- Smoked goggle on a toy robot's face, with a glowing ring showing through at each eye.
- Datum: floor z = 0, middle plane x = 0, neck's axis y = 0, front is −y.
- Frame: goggle-shaped opening 57 mm wide, z 104.8 to 122.6, narrowing to z 110–120.6 in the middle. From 1.65 mm behind the lens's face on, the opening is 0.6 mm larger all round. The lens goes in from behind.
- Face: sphere of radius 115, foremost point at y −35.8, z 113.5.
- Eye rings: 12.8 mm across, at x ±14.4, z 113.5, flush with the face. Each has a 14 mm shoulder 2.7 mm behind the face, which backs the lens.
- Load: 30 N poked at the middle, inward.
- Quantity: 100,000 a year. Indoors, scratched and dropped by children.

A child's poke of 30 N lands midway between the two shoulders, 28.8 mm apart. As a simple beam that is 30 × 28.8 / 4 = 216 N mm. The lens is narrowest there, about 10.4 mm; at 2.7 mm thick its section modulus is 12.6 mm³ and the stress 17 MPa. Polycarbonate yields near 60 MPa and doesn't splinter, so it gets the job, in a smoked grade from a polished mould.

Front and back are concentric spheres, which keeps the thickness even. The outline is 0.1 mm smaller than the opening. From 1.7 mm behind the face a flange stands out 0.45 mm into the frame's step and stops the lens from falling forward.

The two eye holes are 12.9 mm, just over the rings. All edges have 0.7 degrees of draft toward the back. The gate lies on the flange, where the frame hides it.

The model, in FreeCAD:

```python
"""Goggle lens."""

import math
import FreeCAD as App
import Part
from FreeCAD import Vector

DRAFT = 0.7  # degrees on the outline and the eye holes
GOGGLE = ((0, 120.6), (4, 121), (8, 121.9), (15, 122.6), (22, 121), (27, 117.5), (28.6, 113.8), (26.5, 109.3), (20.5, 105.6), (14, 104.8), (8, 105.9), (3.6, 108.9), (0, 110))
GOGGLE_R, GOGGLE_Y = 115, -35.8  # the lens is part of a sphere
LENS_STEP, LENS_T = 1.7, 2.7
EYE_X = 14.4
EYE_Z = 113.5
EYE_D = 12.8


def slope(length, draft=DRAFT):
    return abs(length) * math.tan(math.radians(draft))


def rod(at, start, end, d, draft=DRAFT):
    """A round feature of diameter d at its start; it widens toward its end by the draft."""
    x, z = at
    return Part.makeCone(d / 2, d / 2 + slope(end - start, draft), end - start, Vector(x, start, z), Vector(0, 1, 0))


def curve(y, half, grow=0.0):
    """A smooth closed outline from its half on the plus side, moved outward by grow."""
    points = [Vector(x, y, z) for x, z in half]
    points += [Vector(-x, y, z) for x, z in half[-2:0:-1]]
    moved, steps = [], [0.0]
    for k, p in enumerate(points):
        ahead = points[(k + 1) % len(points)] - p
        steps.append(steps[-1] + ahead.Length ** 0.7)
        a, b = (p - points[k - 1]).normalize(), ahead.normalize()
        outward = Vector(-a.z - b.z, 0, a.x + b.x).normalize()
        moved.append(p + outward * grow)
    spline = Part.BSplineCurve()
    spline.interpolate(Points=moved, PeriodicFlag=True, Parameters=steps)
    return Part.Wire([spline.toShape()])


def prism(points, start, end, grow=0.0, draft=DRAFT):
    """An outline at start, drawn out to end; it widens on the way by the draft."""
    first = curve(start, points, grow)
    last = curve(end, points, grow + slope(end - start, draft))
    return Part.makeLoft([first, last], True, True)


def goggle(depth):
    """The lens's sphere, depth under its face."""
    return Part.makeSphere(GOGGLE_R - depth, Vector(0, GOGGLE_Y + GOGGLE_R, EYE_Z))


lens = prism(GOGGLE, -38, -26, -0.1).common(goggle(0))
lens = lens.fuse(prism(GOGGLE, -38, -26, 0.45).common(goggle(LENS_STEP))).removeSplitter()
lens = lens.cut(goggle(LENS_T))
for s in (1, -1):
    lens = lens.cut(rod((s * EYE_X, EYE_Z), -38, -26, EYE_D + 0.1))

result = lens.removeSplitter()
Part.show(result)
```
